Support for a 56 kg traction battery on the vertical wall of a truck's equipment bay. Datum: the wall's face, the battery's underside and its middle.

- The battery is 260 wide and occupies 14 to 194 mm from the wall. Its top has its own screws to the wall.
- Three M8 threads in the wall, 45 above the underside, at -100, -25 and +50 from the middle (left is plus).
- The battery must go in from the front with a lift of 30 mm or less, and then not slide out.
- A hose passes 18 below the underside.
- The bay's rounded cover comes to 209 from the wall at +120, and to 202 at +130.
- Floor joints can double the weight for a moment.
- 120 a year.

A floor, a back to screw on and a front lip are one strip with two bends, so the tray is laser-cut from 5 mm S235 and folded.

The lip stands 27 above the floor, low enough for the 30 mm lift, with 7 mm between it and the battery. Its outside is 206 from the wall. A tray as wide as the battery would therefore hit the cover's rounded corner, where only 202 is free. At 240 wide it clears, and the battery overhangs 10 on each side.

The battery's weight acts 104 from the wall: 549 x 104 = 57 N m. The floor's root, 240 x 5, has 1,000 mm³, so it sees 57 MPa at rest and 114 over a joint. Sides folded up would stiffen it, but they are not needed. The back is 70 high, which puts the screws well above the floor, and 13 mm remains over the hose.

The model, in CadQuery:

```python
"""Battery tray.

x runs forward, y to the left, z up. The wall's face is at x = 82, the battery's middle at y = 0 and its underside at z = 385.
"""

import cadquery as cq

MAST_FRONT = 74
BULKHEAD_X = MAST_FRONT
BULKHEAD_T = 8
BAY_X = BULKHEAD_X + BULKHEAD_T
TRAY_Z, TRAY_T, TRAY_X1, TRAY_SCREW_Z = 385, 5, 288, 430
BATTERY_Y = 230
BATTERY_W = 260
CLEAR = {3: 3.4, 4: 4.5, 5: 5.5, 6: 6.6, 8: 9, 10: 11, 12: 13.5, 16: 17.5}

TRAY_HOLES = [(y, TRAY_SCREW_Z) for y in (130, 205, 280)]

floor = TRAY_Z - TRAY_T
inner = 6
outer = inner + TRAY_T

# the section of the bent strip: outer face first, then back along the inner one
tray = (
    cq.Workplane("XZ")
    .workplane(offset=10 - BATTERY_W / 2)
    .moveTo(BAY_X, TRAY_SCREW_Z + 20)
    .lineTo(BAY_X, floor + outer)
    .tangentArcPoint((outer, -outer))
    .lineTo(TRAY_X1 - outer, floor)
    .tangentArcPoint((outer, outer))
    .lineTo(TRAY_X1, floor + 32)
    .lineTo(TRAY_X1 - TRAY_T, floor + 32)
    .lineTo(TRAY_X1 - TRAY_T, TRAY_Z + inner)
    .tangentArcPoint((-inner, -inner))
    .lineTo(BAY_X + outer, TRAY_Z)
    .tangentArcPoint((-inner, inner))
    .lineTo(BAY_X + TRAY_T, TRAY_SCREW_Z + 20)
    .close()
    .extrude(BATTERY_W - 20)
)

holes = (
    cq.Workplane("YZ", origin=(BAY_X, 0, 0))
    .pushPoints([(y - BATTERY_Y, z) for y, z in TRAY_HOLES])
    .circle(CLEAR[8] / 2)
    .extrude(TRAY_T)
)

result = tray.cut(holes)
```
